- The tool's mounting face on the last joint of a welding robot.
- Tool side: ISO 9409-1-50-4-M6. That is 63 across, a 31.5 pilot bore, four M6 on a 50 circle and a 6 mm pin at 90° on the same circle.
- Joint side: a reducer's output, 62 across with a 38 bore; eight M3 threads on a 50 circle, 22.5° off the axes, and a 3 mm dowel hole at 0°.
- Tool face 10 from the reducer's face.
- A 20 mm torch cable passes through the middle.
- 6 kg payload; 12 N m rated and 34 N m peak about the axis.
- Tools are exchanged without re-teaching, so pilot and pin must be true.
- 12 a year.

Both bolt patterns fall on the same 50 mm circle, so fourteen holes, with the pin's and the dowel's, share one ring. The M3 screws sit 22.5° from the M6 threads, which leaves about 3.5 mm of steel between a screw head's counterbore and the next thread. C45 carries threads that are used often, where aluminium would wear.

It is turned, so that the 31.5 pilot bore, the 63 rim and a 3 mm spigot for the reducer's bore share one axis, then drilled. Pilot and pin hole are held to 0.02 mm.

The M3 heads are sunk 4 mm and clamp 6. At 2.4 kN each, friction holds 8 x 2,400 x 0.15 x 0.025 = 72 N m, twice the peak. The 3 mm dowel only sets the angle. Blackening, which hardly changes the fits, slows rust.

The part in OpenSCAD (millimetres):

```openscad
// Tool flange.

$fn = 96;

M3_CLEAR = 3.4;  // ISO 273
LEAD_IN = 0.5;
SLIP = 0.04;

FLANGE_X = 100;
J6_GEAR_FACE = 36;
J6_GEAR_OUT_PCD = 50;
J6_GEAR_OUT_COUNT = 8;
J6_GEAR_DOWEL = 3;
J6_GEAR_BORE = 38;
DIAMOND_TIGHT = 0.02;
J6_SEAT = 54;

// ISO 9409-1-50-4-M6
TOOL_D = 63;
TOOL_PCD = 50;
TOOL_PILOT = 31.5;
TOOL_PIN = 6;
TOOL_THREAD = 6;

TOOL_T = FLANGE_X - J6_SEAT - J6_GEAR_FACE;
TOOL_GRIP = 6;
SPIGOT = 3;
HEAD_D = 6.5;
eps = 0.1;

module ring(pcd, count, start = 0) {
    for (k = [0 : count - 1])
        rotate([0, 0, start + 360 * k / count])
            translate([pcd / 2, 0, 0])
                children();
}

module through_hole(d) {
    translate([0, 0, -eps])
        cylinder(d = d, h = TOOL_T + 2 * eps);
}

// A solid of revolution, with every outer corner chamfered.
module blank() {
    bore = TOOL_PILOT / 2;
    spigot = (J6_GEAR_BORE - SLIP) / 2;
    rim = (TOOL_D - SLIP / 2) / 2;
    c = LEAD_IN;
    rotate_extrude()
        polygon([
            [bore + c, -SPIGOT],
            [spigot - c, -SPIGOT],
            [spigot, -SPIGOT + c],
            [spigot, 0],
            [rim - c, 0],
            [rim, c],
            [rim, TOOL_T - c],
            [rim - c, TOOL_T],
            [bore + c, TOOL_T],
            [bore, TOOL_T - c],
            [bore, -SPIGOT + c]
        ]);
}

difference() {
    blank();

    // Holes for the screws and the dowel of the reducer's output
    ring(J6_GEAR_OUT_PCD, J6_GEAR_OUT_COUNT, 180 / J6_GEAR_OUT_COUNT) {
        union() {
            through_hole(M3_CLEAR);
            translate([0, 0, TOOL_GRIP])
                cylinder(d = HEAD_D, h = TOOL_T - TOOL_GRIP + eps);
        }
    }
    ring(J6_GEAR_OUT_PCD, 1)
        through_hole(J6_GEAR_DOWEL - DIAMOND_TIGHT);

    // Threads and pin hole for the tool
    ring(TOOL_PCD, 4, 45)
        through_hole(TOOL_THREAD);
    ring(TOOL_PCD, 1, 90)
        through_hole(TOOL_PIN);
}
```
